A battery pack stands in a metal cradle inside a robot that drives over stones. Two of these pads, one near each end of the pack's top, keep it from rattling.

- Pack: 2.3 kg, top face 128 x 140 mm.
- The cradle's flat underside is 4 mm above the pack and covers it for 130 x 132 mm about the same centre.
- Keep a circle of 46 mm in the middle free for the plug and its grommet.
- Together the pads must hold the pack down against a jolt of 3 g (68 N), and press with no more than 200 N, which the hatch below has to bear.
- The pack is pushed up from below by hand, so the pads must stay on the cradle.
- Damp air, -5 to 35 °C.
- 20 a year.

Closed-cell foam suits this job: it takes up no water and springs back when the pack is changed. I choose 6 mm sheet, which the 4 mm gap squeezes by a third.

Soft foam presses with roughly 0.02 to 0.05 MPa at that squeeze. Two strips of 16 x 120 mm have 3,840 mm² between them, so they push with 77 to 190 N. When new, that is above the 68 N of the jolt and below the 200 N allowed. But foam that stays squeezed can lose about half its push in time, and the softest sheet would then hold with only 38 N, which is 30 N too little. So each sheet is tried before the pads are made: a strip of 16 x 120 mm must stay thicker than 4 mm under 7 kg, and go down to 4 mm or less under 10 kg. Two such strips press with 137 to 196 N when new, and still with 69 N when half of that is gone.

Long strips spread the push along the pack's ends and leave its middle open for the plug. The corners are rounded to 3 mm, so they do not start to peel. An adhesive back holds each strip to the cradle. The outline is flat and is cut on a knife plotter, with no tool to buy. A laser is ruled out: many soft closed-cell sheets contain neoprene or PVC, and give off hydrogen chloride when they burn.

The model, in build123d:

```python
"""Battery pad."""

import math
from build123d import *

FOAM = (16, 120)
FOAM_T = 6


def corners_of(size, x=0, y=0):
    return [(x + a * size[0] / 2, y + b * size[1] / 2) for a, b in ((-1, -1), (1, -1), (1, 1), (-1, 1))]


def oblong(size, r, x=0, y=0):
    return [(*p, r) for p in corners_of(size, x, y)]


def outline(plane, corners):
    """A closed sketch through corners (x, y) or (x, y, radius)."""
    points, turns = [Vector(*c[:2]) for c in corners], []
    for k, (c, p) in enumerate(zip(corners, points)):
        a, b = (points[k - 1] - p).normalized(), (points[(k + 1) % len(points)] - p).normalized()
        r, half = c[2] if len(c) > 2 else 0, math.radians(a.get_angle(b)) / 2
        turns.append([p + a * (r / math.tan(half)), p + (a + b).normalized() * (r / math.sin(half) - r), p + b * (r / math.tan(half))] if r else [p])
    with BuildSketch(plane) as sketch:
        with BuildLine():
            for before, turn in zip(turns[-1:] + turns, turns):
                if (turn[0] - before[-1]).length > 1e-6:
                    Line(before[-1], turn[0])
                if len(turn) == 3:
                    ThreePointArc(*turn)
        make_face()
    return sketch.sketch


def prism(plane, corners, length, mode=Mode.ADD):
    extrude(outline(plane, corners), amount=length, dir=plane.z_dir, mode=mode)


with BuildPart() as pad:
    prism(Plane.XY, oblong(FOAM, 3), FOAM_T)

result = pad.part
```
